The hollow underside of a robot's inner arm must be closed over the elbow's screws and grease port, and opened again for service. Measured from the shoulder axis along the arm, the rim runs straight, 49.6 mm either side of the centre line, and ends in a half circle about the elbow axis at 225 mm; M3 threads lie at (90, ±35), (175, ±36) and (267, 0), a rubber buffer's boss ends at 76.5 mm, and near the shoulder the arm's own edge stands 2 mm lower than this rim. The base passes 8.5 mm below the rim, but within 76 mm of the shoulder axis its stop pad rises to 2.8 mm below it; no load acts but handling, and 2,000 are made a year for dry rooms.

It only has to close an opening, so a flat sheet is enough: DC01, laser-cut, tumbled and painted. At 2,000 a year a changed outline costs no tool.

The thickness is 2 mm, which brings its face level with the arm's lower edge near the shoulder. With low button heads it takes less than 4 of the 8.5 mm over the base.

The outline follows the rim 0.3 mm inside it, so casting scatter doesn't leave a sharp edge standing out. It starts at 78 mm, 1.5 mm clear of the buffer's boss and 2 mm outside the base's stop pad, with corners rounded to 2 mm. Five 3.4 mm holes match the threads. With the plate off, all elbow screws and the grease port lie open.

The model, in FreeCAD:

```python
"""Arm plate. x runs from the shoulder axis to the elbow; z = 0 is the plate's lower face, 2 mm below the arm's rim."""

import FreeCAD as App
import Part
from FreeCAD import Vector


def pairs(*spots):
    """Each spot, and its twin across the centre line."""
    return [(x, side * y) for x, y in spots for side in (1, -1)]


INNER_LENGTH = 225
CLEAR = {3: 3.4, 4: 4.5, 5: 5.5, 6: 6.6}
ARM_HALF = 49.6
ARM_PLATE_THICK = 2
ARM_PLATE_FROM = 78
SHOULDER_BUFFER_X = 67
ARM_RIBS = (SHOULDER_BUFFER_X, 90, 117, 145, 175)
ARM_BRACES = pairs((ARM_RIBS[0], 38), (ARM_RIBS[-1], 36))
ARM_PLATE_SCREWS = pairs((ARM_RIBS[1], 35)) + ARM_BRACES[2:] + [(267, 0)]


def arm_plate_face():
    r = ARM_HALF - 0.3
    a = Vector(ARM_PLATE_FROM, -r, 0)
    b = Vector(INNER_LENGTH, -r, 0)
    c = Vector(INNER_LENGTH, r, 0)
    d = Vector(ARM_PLATE_FROM, r, 0)
    return Part.Face(Part.Wire([
        Part.LineSegment(a, b).toShape(),
        Part.Arc(b, Vector(INNER_LENGTH + r, 0, 0), c).toShape(),
        Part.LineSegment(c, d).toShape(),
        Part.LineSegment(d, a).toShape(),
    ]))


plate = arm_plate_face().extrude(Vector(0, 0, ARM_PLATE_THICK))
corners = [e for e in plate.Edges
           if abs(e.CenterOfMass.x - ARM_PLATE_FROM) < 0.01 and abs(e.CenterOfMass.y) > 1]
plate = plate.makeFillet(2, corners)
plate = plate.cut([Part.makeCylinder(CLEAR[3] / 2, ARM_PLATE_THICK + 2, Vector(x, y, -1))
                   for x, y in ARM_PLATE_SCREWS])

result = plate
Part.show(result)
```
